- Meets a fixed stop at one end of a swing beam's 180° travel, and so sets where the work stands.
- Sits under a turning steel plate, whose underside is 55 mm above a fixed base plate.
- The stop's axis is horizontal and tangential, 390 mm from the swing axis and 28 mm below the turning plate. Its face is a hardened sleeve, 30 mm across flats, round a 16 mm plunger.
- A guard on the same plate takes the room inside 335 mm radius.
- Load: 2.3 kN at every stop, held; about 10 kN if the beam arrives at full speed with its drive off.
- 40 a year.

The dog is a plain block, 50 x 40 mm, cut from 25 mm plate and welded by its upper edge to the turning plate. It hangs 40 mm down, so it covers the plunger fully and still clears the base plate by 15 mm. Its 50 mm width spans radii of 365 to 415 mm, outside the guard.

The 25 mm lies in the direction of the push, where strength counts. At 10 kN and 28 mm from the weld, the root takes 280 N m. That is 280,000/(50 x 25²/6) = 54 MPa, and the daily 2.3 kN gives 12.

S235 is hard enough: 10 kN on the 16 mm plunger presses 50 MPa. It also welds without preheating. The stop itself is adjustable, so the dog needs no machining after welding, only paint.

CAD program (CadQuery, mm):

```python
"""Stop dog, drawn lying flat: x runs along the swing's radius, y up to the turning plate, and the face on z = 0 meets the stop."""

import cadquery as cq

DOG = (50, 40, 25)

result = cq.Workplane("XY").box(*DOG, centered=(True, True, False))
```
